To set a gripper's switching point, a fitter turns this part with a key from the jaw's outer end, and it moves an M6 × 1 nut along a slot from 41 to 63.7 mm from the gripper's axis. The jaw ends at 66.4 mm, where its hole is 6.1 mm wide and a rubber plate 2.5 mm thick with a 90° countersunk seat must be held on; inward of the slot a 4.8 mm hole runs to 30.5 mm. The nut has a 5 mm core hole and is already in the slot when the part goes in, and a locking screw with a dog point 2.5 mm in diameter comes down at 35.5 mm and must keep it from sliding out, yet let it turn. The head is exposed to coolant; 1,800 a year.

It goes in endways through a nut that is already in place, so its diameters must fall towards the inner end. Stainless 303 turns well and stands the coolant at the head.

From the outside come an 8.5 mm countersunk head with a 2.5 mm hexagon socket, an M6 shank, and a pilot 4.7 mm in diameter and 10.3 mm long. The pilot slips through the nut's 5 mm core and runs in the 4.8 mm hole, so the thread is supported at both ends of the slot.

A groove in the pilot, 2.65 mm wide and 2.7 mm at the root, takes the dog point. That leaves 0.15 mm of end play: the spindle turns but stays in.

The head presses the rubber plate to the jaw. The rubber's friction under it also keeps the setting, so no lock nut is needed.

The part in CadQuery (millimetres):

```python
"""Cam spindle. Its head's face lies on z = 0, the shank points to -z."""

import math
import cadquery as cq

EDGE = 0.3  # lead-in chamfer on small seats
DRILL_POINT = 118
JAW_END = 66.4
SLEEVE_AT = 35.5
SEAL_T = 2.5
SPINDLE_HEAD = 8.5
SPINDLE_RIM = 0.5
SPINDLE_KEY = 2.5
SPINDLE_D = 6
SPINDLE_TIP = 31
PILOT_D = 4.7
PILOT_L = 10.3
KEEPER_AT, KEEPER_GROOVE_D, KEEPER_GROOVE_W = SLEEVE_AT, 2.7, 2.65  # the keeper is the locking screw, whose dog point runs in this groove
KEY_HOLE = (SPINDLE_KEY, 3)  # drill and depth


def tan(angle):
    return math.tan(math.radians(angle))


def revolved(points):
    """A round body from its half section, as (radius, z)."""
    return cq.Workplane("XZ").polyline(points).close().revolve(360, (0, 0, 0), (0, 1, 0))


def cutter(d, depth):
    """The room of a drilled hole that starts at the origin and runs along -z."""
    return revolved([(0, 0), (d / 2, 0), (d / 2, -depth), (0, -depth - d / 2 / tan(DRILL_POINT / 2))])


SEAL_END = JAW_END + SEAL_T
SPINDLE_CONE = (SPINDLE_HEAD - SPINDLE_D) / 2
SPINDLE_L = SEAL_END - SPINDLE_TIP
KEEPER_Z = KEEPER_AT - SEAL_END
KEY_DEEP = 2.2

shank, pilot, root, step = SPINDLE_D / 2, PILOT_D / 2, KEEPER_GROOVE_D / 2, PILOT_L - SPINDLE_L
near, far = KEEPER_Z + KEEPER_GROOVE_W / 2, KEEPER_Z - KEEPER_GROOVE_W / 2
spindle = revolved([
    (0, 0), (0, -SPINDLE_L), (pilot - EDGE, -SPINDLE_L), (pilot, EDGE - SPINDLE_L), (pilot, far), (root, far), (root, near), (pilot, near),
    (pilot, step), (shank, step + shank - pilot), (shank, -SPINDLE_RIM - SPINDLE_CONE), (SPINDLE_HEAD / 2, -SPINDLE_RIM), (SPINDLE_HEAD / 2, 0),
])
key = cq.Workplane("XY").polygon(6, (SPINDLE_KEY + 0.02) / math.cos(math.pi / 6)).extrude(-KEY_DEEP)

result = spindle.cut(cutter(*KEY_HOLE)).cut(key)
```
